A gate leaf on an aircraft tug runs along a steel track on rollers. This pin is the axle of its front roller.

Requirements:
- The leaf has two horizontal plates, each 20 mm thick and 91 mm apart, with reamed 20 mm holes.
- The roller between them is 90 mm long and turns on two bushes of 20 mm bore, 25 mm long, one at each end.
- The track presses the roller sideways with up to 20 kN when the aircraft breaks away.
- The pin is put in from above once the leaf stands over its track. It must not turn in the plates.
- The plates are welded and painted, so the stack's height varies from leaf to leaf.
- Rain, grit and grease.
- Two for each tug, 80 a year.

Half the roller's load, 10 kN, enters the pin at the middle of each bush, 23 mm from the middle of the nearest plate. That bends it by 230 N m. A 20 mm pin has 785 mm³, so it sees 293 MPa. I turn it from 42CrMo4, harden and temper it, then grind and zinc-plate it.

The first 20 mm below the head are ground to 20.03 mm and pressed into the top plate. This keeps the pin from turning, so the wear stays in the bushes. The rest is 19.95 mm and slides through roller and lower plate.

A head of 44 × 5 mm stops it on the top plate. At the bottom a circlip sits in a 19 mm groove. The groove is cut 4 mm lower than the nominal stack needs, and shim rings chosen at assembly fill that space. One length of pin then suits every leaf.

The model, in build123d:

```python
"""Front pin, drawn upside down: z = 0 is the underside of its head, and z runs down through the leaf."""

import math
from build123d import *

X, Y, Z = Vector(1, 0, 0), Vector(0, 1, 0), Vector(0, 0, 1)
UP = (Align.CENTER, Align.CENTER, Align.MIN)
PLAY = 0.05  # running clearance, taken off each pin and shaft
SEAT = 0.03  # a gate's pin is this much larger in the lug that keeps it from turning
LEAD = 1  # lead-in chamfer
LEAF_SHIM = 4
ROLLER_PIN_D = 20
LEAF_Z, LOWER_T, WEB_H, UPPER_T = 160, 20, 91, 20
LEAF_TOP = LEAF_Z + LOWER_T + WEB_H + UPPER_T


def aim(point, way, across=None):
    """A place whose z axis points along way."""
    way = Vector(way)
    return Plane(point, x_dir=across or (Y if abs(way.X) > 0.9 else X), z_dir=way).location


def rod(d, start, end, at=(0, 0, 0), way=Z, mode=Mode.ADD):
    """A round bar or bore from start to end along way."""
    with Locations(aim(Vector(at) + Vector(way) * start, way)):
        Cylinder(d / 2, end - start, align=UP, mode=mode)


def rims(part, d, *heights):
    """The circular edges of that diameter at those heights."""
    return [e for e in part.edges().filter_by(GeomType.CIRCLE)
            if abs(2 * e.radius - d) < 0.2 and any(abs(e.arc_center.Z - z) < 0.01 for z in heights) and math.hypot(e.arc_center.X, e.arc_center.Y) < 0.01]


CLIPS = {  # DIN 471: thickness, groove diameter, groove width, width, lug, shaft beyond the groove
    12: (1, 11.5, 1.1, 1.8, 3.3, 3), 20: (1.2, 19, 1.3, 2.6, 4, 3), 25: (1.2, 23.9, 1.3, 3, 4.4, 3),
    30: (1.5, 28.6, 1.6, 3.5, 5, 4), 35: (1.5, 33, 1.6, 3.9, 5.6, 4), 40: (1.75, 37.5, 1.85, 4.4, 6, 5),
}
END_PLAY = 0.3  # between a circlip and what it holds


def clip_end(d):
    """Length of a pin beyond what it holds."""
    return END_PLAY + CLIPS[d][2] + CLIPS[d][5]


def clip_groove(d, face, way):
    """A circlip's groove beyond the face at that height."""
    _, root, width, *_ = CLIPS[d]
    with BuildSketch(Plane.XZ) as section:
        with Locations((root / 2 + 2, face + way * (END_PLAY + width / 2))):
            Rectangle(4, width)
    revolve(section.sketch, Axis.Z, mode=Mode.SUBTRACT)


WIDE_HEAD = (44, 5)


def pin(steps, grooves, head=None):
    """A pin along z from its steps (diameter, start, end), its circlips (size, face, way) and a head (diameter, height) under z = 0."""
    with BuildPart() as part:
        for step in steps:
            rod(*step)
        first = (head[0], -head[1]) if head else steps[0][:2]
        if head:
            rod(*first, 0)
        shoulders = [(d, end) for (d, _, end), (after, _, _) in zip(steps, steps[1:]) if d - after > LEAD]
        chamfer([e for d, z in (first, *shoulders, steps[-1][::2]) for e in rims(part, d, z)], LEAD)
        for groove in grooves:
            clip_groove(*groove)
    return part.part


def headed_pin(head, d, grip, seat):
    """Pressed into the first lug up to its head."""
    return [(d + SEAT, 0, seat), (d - PLAY, seat, grip + clip_end(d))], [(d, grip, 1)], head


LEAF_GRIP = LEAF_TOP - LEAF_Z + LEAF_SHIM
FRONT_ROLLER_PIN = headed_pin(WIDE_HEAD, ROLLER_PIN_D, LEAF_GRIP, UPPER_T)

result = pin(*FRONT_ROLLER_PIN)
```
